When a fire robot noses into wreckage, debris can slide up its 250 mm wide front deck and under the water cannon's drive housing, whose front stands 110 mm ahead of the cannon's axis and whose underside is about 48 mm above the deck. A low guard is wanted on the deck between 110 and 200 mm ahead of that axis; the deck is 3 mm mild steel, falls 5° toward the nose and has screw heads 113 mm to each side of centre. It may be stepped on with 1 kN, gets hot and wet, and is needed 60 times a year.

An upside-down channel makes a guard with two upright faces and a top to step on, from one laser-cut strip of 3 mm S235 with two folds. The same steel as the deck can be welded to it and coated with it.

It is 200 mm wide, which keeps it 13 mm from the deck screws' centres, and 72 mm from front to back, from 113 to 185 mm ahead of the cannon. The top is level while the deck slopes, so the front leg is about 25 mm high and the rear one 19 mm. That blocks the lower part of the gap and stays well below the housing. The housing reaches 126 mm to the right of centre and 78 mm to the left, so a guard of 126 mm would leave 63 mm of it open on the right and 15 mm on the left, where debris could slide under. At 100 mm each way the guard covers all of the housing's flat underside, and still clears the 9.5 mm screw heads by 8 mm. Only the last 26 mm of the housing's upturned right edge reach past it, and debris can still get under there. The ends are open, so water runs out.

A 1 kN boot in the middle of the 66 mm span bends the top with 16.5 N m. On a 200 × 3 mm section that is 55 MPa, and 110 MPa if only the 100 mm under the boot carry it, against a yield of 235 MPa.

The part in FreeCAD (millimetres):

```python
"""Apron. The origin lies on the ground in the robot's middle plane; y runs to the rear and z up, and the cannon's axis stands at y = -195."""

import math
import FreeCAD as App
import Part
from FreeCAD import Vector

NOSE_TOP = (-612, 526)
DECK_SLOPE = 5
SHELL_R = 4
DECK_T = 3
APRON_W = 200  # covers the drive housing's flat underside, and clears the deck's screw heads by 8
APRON_Y = (-380, -308)
APRON_TOP = 575

DECK = App.Placement(Vector(0, *NOSE_TOP), App.Rotation(Vector(1, 0, 0), DECK_SLOPE))


def deck(v, w):
    """The y and z of a point that lies v back along the deck's underside from the nose's upper edge, and w square above it."""
    p = DECK.multVec(Vector(0, v, w))
    return p.y, p.z


def deck_v(y):
    return (y - NOSE_TOP[0]) / math.cos(math.radians(DECK_SLOPE))


def bend(shape, z, r):
    """Rounds the edges that run along x at the height z."""
    edges = [e for e in shape.Edges if abs(e.CenterOfMass.x) < 1e-6 and abs(e.CenterOfMass.z - z) < 1e-6]
    return shape.makeFillet(r, edges)


front, rear = APRON_Y
feet = [deck(deck_v(y) + 0.4, DECK_T)[1] for y in (front + DECK_T, rear)]
section = [
    (rear, feet[1]), (rear, APRON_TOP), (front, APRON_TOP), (front, feet[0]),
    (front + DECK_T, feet[0]), (front + DECK_T, APRON_TOP - DECK_T),
    (rear - DECK_T, APRON_TOP - DECK_T), (rear - DECK_T, feet[1]),
]
points = [Vector(-APRON_W / 2, y, z) for y, z in section]
apron = Part.Face(Part.makePolygon(points + points[:1])).extrude(Vector(APRON_W, 0, 0))
apron = bend(apron, APRON_TOP - DECK_T, SHELL_R)
apron = bend(apron, APRON_TOP, SHELL_R + DECK_T)

result = apron
Part.show(result)
```
